The drum is the camera's pressure housing and swivels between two arms. Datum: swivel axis z, optical axis x.

- Arms: faces at z ±12.75; 22.3 mm radius free. Lower bearing 8 mm bore, z −15.85 to −19.35; seal on 11.9 mm above it. A 5 mm sleeve for wires passes through.
- Lid at z 10: three M2, at (7.6, ±5.2) and (−16.8, 0). Its spigot reaches down to z 7.5 in the camera's room, and seals on the room's wall with a 1 mm O-ring.
- Camera unit: x 3.3 to −12.5, standing on z −10.8; y ±16.16 at its feet only, x 0.3 to −6.8. M3 side screws at x −3.2, z −8.6, each with a 3 x 0.8 O-ring under its head.
- Front plate at x 16.5: M2.5 at y ±6, z 7.35 and −9.65. Behind it glass 15 x 1.5 with 12 x 1 O-ring, and a 10.9 mm lens.
- Side windows seat at x 7.1, beyond y ±8.5, on 1 mm O-rings. Behind each: a lamp 7.4 x 13.6, centred at y ±13.45, back at x 4.4; a 4.36 mm laser holder at y ±15.

Sewage, 10 bar. 300 yearly.

Grit, sewage and 10 bar call for stainless 316. The drum is turned with its lower trunnion in one piece, so bearing seat and seal land share one axis, and then milled.

It is 40 mm across, which leaves 2.3 mm to the surroundings for grit to pass. The camera's room opens upward, and a lid closes it. The floor is the thinnest large wall that water presses on, at 1.5 mm. As a clamped strip 18 mm wide it sees 0.5 x 1 x (18/1.5)² = 72 MPa at 10 bar, and the trunnion stiffens it further.

A nose 17 mm wide carries the glass. The glass seat is 1.58 mm deep for 1.5 mm of glass, so the front plate lands on steel and never clamps the glass.

Each side window lands on metal above and below an O-ring bed 0.78 mm deep, which fixes the squeeze at 22%. The trunnion is bored 4.8 mm and grips the wires' sleeve.

CAD program (CadQuery, mm):

```python
"""Drum."""

from math import radians, tan
import cadquery as cq

BODY_R = 30
CLEAR = {1.6: 1.8, 2: 2.2, 2.5: 2.7, 3: 3.2}
SLEEVE_GRIP = 0.2
LEAD_IN = 0.3
PIVOT_BEARING = (8, 12, 3.5)
PIVOT_BEARING_Z, PIVOT_LAND_R, PIVOT_SHOULDER_R = 15.85, 5.95, 4.6
PIVOT_FLOOR_Z = PIVOT_BEARING_Z + PIVOT_BEARING[2]
CORD_SLOT = 1.5
CORD_DEPTH = 0.78
DRUM_R, DRUM_SIDE, DRUM_BOTTOM, DRUM_TOP = 20, 18.7, -12.3, 10
DRUM_MID = (DRUM_TOP + DRUM_BOTTOM) / 2
NOSE_X = 16.5
NOSE_Y = 8.5
NOSE_BEVEL, NOSE_BEVEL_ANGLE = 1.1, 30  # the nose's edges clear the front plate's inner fillets
FACE_SCREWS = [(y, DRUM_MID + z) for y in (6, -6) for z in (8.5, -8.5)]
WINDOW_X = 7.1
GASKET_SLOT = 1.15
SEAT_X = WINDOW_X - CORD_DEPTH
LASER_Y = 15
LASER_D = 4.4
SIDE_SCREW_AT, SIDE_SEAT_D, SIDE_SEAT_Y = (-3.2, -8.6), 6, 18.2
SIDE_SEAL = (5, 0.6)
LED_FLOOR, LED_ROOM, LED_LEADS = 4.4, (9.65, 17.25, 6.9), [(14.7, 4.7), (14.7, -4.7)]
LASER_BACK = 0.4
GLASS_D, GLASS_THICK, LENS_ROOM, LENS_NECK_ROOM = 15, 1.5, (11.3, 5.5), 9
GLASS_PLAY = 0.08  # the front plate seats on the nose, and the O-ring holds the glass against it
GLASS_SEAL_R = (GLASS_D + 0.1 - CORD_SLOT) / 2
HOLLOW_FRONT = 3.5
HOLLOW_Y = 16.2
HOLLOW_FLOOR = -10.8
DISC_SCREWS = [(7.6, 5.2), (7.6, -5.2), (-16.8, 0)]
LOOM_SLEEVE = (5, 8, 4)
LED_LEAD_D = 2.6
LOOM_BORE_D = LOOM_SLEEVE[0] - SLEEVE_GRIP
DISC_TAPPED = 4.2
FACE_TAPPED = 5.8
EYE_STEPS = [(GLASS_D + 0.1, GLASS_THICK + GLASS_PLAY), (LENS_ROOM[0], NOSE_X - LENS_ROOM[1]), (LENS_NECK_ROOM, NOSE_X - HOLLOW_FRONT + 0.5)]
PIVOT_R = PIVOT_BEARING[0] / 2 + 0.003
DRUM_OUTSIDE = [
    (0, -PIVOT_FLOOR_Z), (PIVOT_R - 0.4, -PIVOT_FLOOR_Z), (PIVOT_R, 0.4 - PIVOT_FLOOR_Z),
    (PIVOT_R, -PIVOT_BEARING_Z), (PIVOT_SHOULDER_R, -PIVOT_BEARING_Z), (PIVOT_SHOULDER_R, 0.2 - PIVOT_BEARING_Z),
    (PIVOT_LAND_R - 0.3, 0.2 - PIVOT_BEARING_Z), (PIVOT_LAND_R, 0.5 - PIVOT_BEARING_Z), (PIVOT_LAND_R, DRUM_BOTTOM),
    (DRUM_R - 0.15, DRUM_BOTTOM), (DRUM_R, DRUM_BOTTOM + 0.15),
    (DRUM_R, DRUM_TOP - 0.15), (DRUM_R - 0.15, DRUM_TOP), (0, DRUM_TOP),
]


def mirrored(*corners):
    """The corners of an outline that is symmetric about its first axis."""
    return [*corners, *[(x, -y) for x, y in corners[::-1]]]


def level(z):
    return cq.Workplane("XY", origin=(0, 0, z))


def across(x):
    return cq.Workplane("YZ", origin=(x, 0, 0))


def tapped(plane, places, d, depth):
    """Blind holes that go in against the plane's normal and end in the drill's point."""
    r = d / 2
    one = (
        cq.Workplane("XZ")
        .polyline([(0, 0), (r, 0), (r, -depth), (0, -depth - 0.36 * r)])
        .close()
        .revolve(360, (0, 0, 0), (0, 1, 0))
        .val()
    )
    return plane.pushPoints(places).eachpoint(lambda loc: one.moved(loc), True)


def led_room(x, depth, by=0):
    near, far, high = LED_ROOM
    return (
        across(x)
        .center((near + far) / 2, 0)
        .rect(far - near + 2 * by, 2 * (high + by))
        .extrude(depth)
        .edges("|X")
        .fillet(1.6 + by)
    )


def drum_side(y, d, depth):
    return cq.Workplane("XZ", origin=(SIDE_SCREW_AT[0], y, SIDE_SCREW_AT[1])).circle(d / 2).extrude(depth)


drum = cq.Workplane("XZ").polyline(DRUM_OUTSIDE).close().revolve(360, (0, 0, 0), (0, 1, 0))
bevel = (NOSE_X, NOSE_Y - NOSE_BEVEL), (NOSE_X - NOSE_BEVEL * tan(radians(NOSE_BEVEL_ANGLE)), NOSE_Y)
drum = drum.intersect(
    cq.Workplane("XY")
    .polyline(mirrored(*bevel, (WINDOW_X, NOSE_Y), (WINDOW_X, DRUM_SIDE), (-DRUM_R - 1, DRUM_SIDE)))
    .close()
    .extrude(BODY_R, both=True)
)

# Room for the camera
hollow = (
    level(HOLLOW_FLOOR)
    .polyline(mirrored((HOLLOW_FRONT, HOLLOW_Y), (-7.5, HOLLOW_Y), (-14.5, 8)))
    .close()
    .extrude(DRUM_TOP - HOLLOW_FLOOR)
    .edges("|Z")
    .fillet(3.2)
)
drum = drum.cut(hollow)
drum = (
    drum.faces(">Z")
    .edges(cq.selectors.BoxSelector((-15, -17, DRUM_TOP - 0.1), (4, 17, DRUM_TOP + 0.1), boundingbox=True))
    .chamfer(LEAD_IN)
)
drum = drum.cut(level(0).circle(LOOM_BORE_D / 2).extrude(-BODY_R))
lead_in = (
    cq.Workplane("XZ", origin=(0, 0, -PIVOT_FLOOR_Z))
    .polyline([(0, 0), (LOOM_BORE_D / 2 + LEAD_IN, 0), (LOOM_BORE_D / 2, LEAD_IN), (0, LEAD_IN)])
    .close()
    .revolve(360, (0, 0, 0), (0, 1, 0))
)
drum = drum.cut(lead_in)
drum = drum.cut(tapped(level(DRUM_TOP), DISC_SCREWS, 2, DISC_TAPPED))

for d, depth in EYE_STEPS:
    drum = drum.cut(across(NOSE_X).circle(d / 2).extrude(-depth))
drum = drum.cut(
    across(NOSE_X - GLASS_THICK)
    .circle(GLASS_SEAL_R + CORD_SLOT / 2)
    .circle(GLASS_SEAL_R - CORD_SLOT / 2)
    .extrude(-CORD_DEPTH)
)
drum = drum.cut(tapped(across(NOSE_X), FACE_SCREWS, 2.5, FACE_TAPPED))

# Closed all round; the window lands on the metal outside it, which fixes the O-ring's squeeze.
gasket_bed = led_room(SEAT_X, WINDOW_X - SEAT_X, GASKET_SLOT)
side_room = (
    gasket_bed
    .union(led_room(LED_FLOOR, SEAT_X - LED_FLOOR))
    .union(across(LED_FLOOR).center(LASER_Y, 0).circle(LASER_D / 2).extrude(LASER_BACK - LED_FLOOR))
    .union(across(LED_FLOOR).pushPoints(LED_LEADS).circle(LED_LEAD_D / 2).extrude(LASER_BACK - LED_FLOOR))
)
side_screw = (
    drum_side(DRUM_SIDE, SIDE_SEAT_D, DRUM_SIDE - SIDE_SEAT_Y)
    .union(drum_side(SIDE_SEAT_Y, CLEAR[3], 4))
    .union(drum_side(SIDE_SEAT_Y, *SIDE_SEAL))
)
for room in (side_room, side_screw):
    drum = drum.cut(room).cut(room.mirror("XZ"))

result = drum
```
